A small shaft carries the twist drive into a robot's wrist: belt pulley at one end, mitre gear at the other. Please measure everything from the mitre gears' common apex, along the shaft.

The gear has an 8 mm bore and a 3 mm cross pin at 13 mm; its hub ends at 16 mm. Two 608 bearings (8 mm bore, 7 mm wide) follow, at 16 and 24 mm, pressed on. A lip seal runs from 31 to 38 mm. The pulley, 8 mm bore, spans 39.5 to 52.2 mm, with one M4 set screw at 45.9 mm. The other gear's shaft crosses at right angles, so start at least 5 mm from the apex. A cover lies at 56 mm.

Peak torque is 0.36 N m at up to 6,650 rpm. One per robot, 400 a year.

Torque hardly loads it: 0.36 N m in 8 mm is 16 × 360 / (π × 8³) = 3.6 MPa. Fits and surface decide the rest, so it is C45 bar, turned, induction-hardened under the seal and then ground centreless in one pass.

One diameter, 8.009 mm, runs from end to end. It gives the bearings a light press and the seal a ground track, with no shoulder to turn. The shaft runs from 6 to 52 mm, clear of the crossing shaft and just inside the pulley's outer face.

The seal's track is induction-hardened from 30 to 39 mm, to 45 HRC or more. At 6,650 rpm it passes the lip at π × 0.008 × 6,650 / 60 = 2.8 m/s, which calls for at least 45 HRC, and untreated C45 bar stays under 25. This is done after the hole and the flat are cut, which lie clear of the track and stay soft, and before grinding, which takes off the scale and any distortion.

A through hole, reamed to 2.98 mm, holds the gear's cross pin tight. Under the pulley's set screw a flat is cut 0.5 mm deep and 6 mm long, so the screw drives on a face and its burr cannot jam the pulley. Both features are cut before grinding, which cleans their edges. The ends have 0.5 mm chamfers to start the bearings.

The model, in build123d:

```python
"""Cross shaft, along z. The mitre gears' common apex lies at z = 30, so the shaft runs from z = 36 to 82."""

import math
from collections import namedtuple
from build123d import *

LEAD = 0.5  # lead-in of seats, spigots and shaft ends
GRIP = 0.02  # on the diameter of a pressed seat
JOURNAL_GRIP = 0.009
SLOT_PLAY = 1  # a dowel's slot is so much longer than wide
THREAD_PITCH = {3: 0.5, 4: 0.7, 5: 0.8, 6: 1, 8: 1.25, 10: 1.5, 14: 1.5, 16: 2, 25: 1.5}
TAP_DRILL = {3: 2.5, 4: 3.3, 5: 4.2, 6: 5, 8: 6.8, 10: 8.5, 14: 12.5, 25: 23.5}
WAYS = {"+X": (1, 0, 0), "-X": (-1, 0, 0), "+Y": (0, 1, 0), "-Y": (0, -1, 0), "+Z": (0, 0, 1), "-Z": (0, 0, -1)}
Flat = namedtuple("Flat", "name up level spots length width corner height", defaults=(10, 8))
Seat = namedtuple("Seat", "name up level spots d depth lead height fit", defaults=(0, 0, False))
Reamed = namedtuple("Reamed", "name up level spots d depth")
Slotted = namedtuple("Slotted", "name up level spots d depth")  # for a dowel that only clocks: it fits across, and is free along the face's first axis
Tapped = namedtuple("Tapped", "name up level spots d depth")
Sunk = namedtuple("Sunk", "name up level spots d depth head")
Undercut = namedtuple("Undercut", "name up level spots d depth")  # a back face, cut through the bore in front of it
Port = namedtuple("Port", "name places depth")  # a grease way behind a taper plug, DIN 906 M8 x 1
PORT_THREAD = 8
PORT_PITCH = 1
PORT_TAPPED = 13
PORT_WAY = 5
PORT_WAY_LENGTH = 45


def point(up, level, spot=(0, 0)):
    u, v = spot[:2]
    return {"X": (level, u, v), "Y": (u, level, v), "Z": (u, v, level)}[up[1]]


def on(up, level, spot=(0, 0)):
    """The place at a spot on a face, with z along the way the face looks. A spot's third number turns it."""
    return Location(Plane(point(up, level, spot), x_dir=point(up, 0, polar(1, spot[2] if len(spot) > 2 else 0)), z_dir=WAYS[up]))


def polar(r, angle, centre=(0, 0)):
    return centre[0] + r * math.cos(math.radians(angle)), centre[1] + r * math.sin(math.radians(angle))


def turned(profile, place=Location()):
    """A profile of (radius, height) or (radius, height, corner radius), revolved about the z of a place."""
    with BuildPart() as part:
        with BuildSketch(Plane.XZ):
            add(figure(profile))
        revolve(axis=Axis.Z)
    return place * part.part


def figure(corners):
    """A flat outline through (u, v) or (u, v, corner radius)."""
    with BuildSketch() as sketch:
        with BuildLine():
            Polyline([c[:2] for c in corners], close=True)
        make_face()
        for c in corners:
            if len(c) > 2:
                fillet(sketch.vertices().sort_by_distance((c[0], c[1], 0))[0], c[2])
    face = sketch.sketch.face()
    return face if face.normal_at().Z > 0 else -face


def oblong(length, width, corner, centre=(0, 0)):
    return [(centre[0] + a * length / 2, centre[1] + b * width / 2, corner) for a, b in ((-1, -1), (1, -1), (1, 1), (-1, 1))]


def prism(corners, up, level, height, draft=0):
    """An outline on a face, extruded the way the face looks."""
    side = {"X": Plane.YZ, "Y": Plane.XZ, "Z": Plane.XY}[up[1]]
    face = Pos(point(up, level)) * (side * figure(corners))
    with BuildPart() as part:
        extrude(face if face.normal_at().dot(Vector(WAYS[up])) > 0 else -face, amount=height, taper=draft)
    return part.part


def port_step(port):
    """How deep the tapping drill goes; the narrow way starts there."""
    return max(PORT_TAPPED + 2 * PORT_PITCH, port.depth - PORT_WAY_LENGTH)


def cutter(cut):
    """What one machined feature takes away at each of its spots."""
    if isinstance(cut, Port):
        r, core, way, step = PORT_THREAD / 2, (PORT_THREAD - PORT_PITCH) / 2, PORT_WAY / 2, port_step(cut)
        profile = [(0, 2), (r, 2), (r, -PORT_TAPPED), (core, -PORT_TAPPED), (core, -step), *[(way, -step - 0.36 * (core - way)), (way, -cut.depth)] * (cut.depth > step), (0, -cut.depth - 0.36 * way)]
        return [turned(profile, place) for place in cut.places]
    r = 0 if isinstance(cut, Flat) else cut.d / 2
    if isinstance(cut, Flat):
        tool = prism(oblong(cut.length, cut.width, cut.corner), "+Z", 0, cut.height)
    elif isinstance(cut, Seat):
        mouth = [(r, -cut.lead), (r + cut.lead, 0), (r + cut.lead, 0.01), (0, 0.01)] if cut.lead else [(r, cut.height), (0, cut.height)]
        tool = turned([(0, -cut.depth), (r, -cut.depth), *mouth])
    elif isinstance(cut, Slotted):
        with BuildPart() as slot:
            with BuildSketch():
                SlotOverall(cut.d + SLOT_PLAY, cut.d)
            extrude(amount=-cut.depth)
        tool = slot.part
    elif isinstance(cut, Tapped):
        core, floor = TAP_DRILL[cut.d] / 2, cut.depth + 2 * THREAD_PITCH[cut.d]
        tool = turned([(0, 0), (r, 0), (r, -cut.depth), (core, -cut.depth), (core, -floor), (0, -floor - 0.36 * core)])
    elif isinstance(cut, Undercut):
        tool = turned([(0, 0), (r, 0), (r, -cut.depth), (0, -cut.depth)])
    elif isinstance(cut, Sunk):
        tool = turned([(0, 0), (cut.head / 2, 0), (r, r - cut.head / 2), (r, -cut.depth), (0, -cut.depth)])
    elif isinstance(cut, Reamed):
        core, cone = (r - 0.1, 0.36) if cut.d < 13 else (r - 0.25, 0.6)
        tool = turned([(0, 0), (r, 0), (r, -cut.depth), (core, -cut.depth), (core, -cut.depth - 1), (0, -cut.depth - 1 - cone * r)])
    else:
        tool = turned([(0, 0), (r, 0), (r, -cut.depth), (0, -cut.depth - 0.36 * r)])
    return [on(cut.up, cut.level, spot) * tool for spot in cut.spots]


def machine(cuts):
    """Takes machined features out of the part that is being built."""
    for cut in cuts:
        add(cutter(cut), mode=Mode.SUBTRACT, clean=False)


PULLEY_HUB, PULLEY_FACE, PULLEY_FLANGE = 7.5, 10.3, 1.2
PULLEY_MIDDLE = PULLEY_HUB + PULLEY_FLANGE + PULLEY_FACE / 2
WRIST_PULLEY_Y = 62
MITRE_PIN = 13
J6_MODULE = 0.8
J6_WHEEL_TEETH = 57
J6_PINION_TEETH = 18
PINION_Y = J6_MODULE * (J6_WHEEL_TEETH + J6_PINION_TEETH) / 2
SHAFT_BEARING = (8, 22, 7)
CROSS_SHAFT_FROM, CROSS_SHAFT_TO = 36, 82


def chamfered(profile):
    """A profile whose corners marked with a third number are chamfered by it."""
    out = []
    for k, p in enumerate(profile):
        if len(p) == 2:
            out.append(p)
        for q in (profile[k - 1], profile[(k + 1) % len(profile)]) * (len(p) == 3):
            step = p[2] / math.dist(p[:2], q[:2])
            out.append((p[0] + (q[0] - p[0]) * step, p[1] + (q[1] - p[1]) * step))
    return out


SHAFT_R, SHAFT_FLAT, PIN_D = (SHAFT_BEARING[0] + JOURNAL_GRIP) / 2, 0.5, 3
CROSS_SHAFT_CUTS = [Flat("set screw flat", "+X", SHAFT_BEARING[0] / 2 - SHAFT_FLAT, [(0, WRIST_PULLEY_Y + PULLEY_MIDDLE)], 20, 6, 2.9, 2), Reamed("pin hole", "+X", SHAFT_R, [(0, PINION_Y + MITRE_PIN)], PIN_D - GRIP, 9)]


def cross_shaft_profile(stock=0):
    return chamfered([(0, CROSS_SHAFT_FROM), (SHAFT_R + stock, CROSS_SHAFT_FROM, LEAD + stock), (SHAFT_R + stock, CROSS_SHAFT_TO, LEAD + stock), (0, CROSS_SHAFT_TO)])


# The seal's track, from z = 60 to 69, is induction-hardened to 45 HRC or more before grinding
body = turned(cross_shaft_profile())
cuts = CROSS_SHAFT_CUTS

with BuildPart() as part:
    add(body)
    machine(cuts)

result = part.part
```
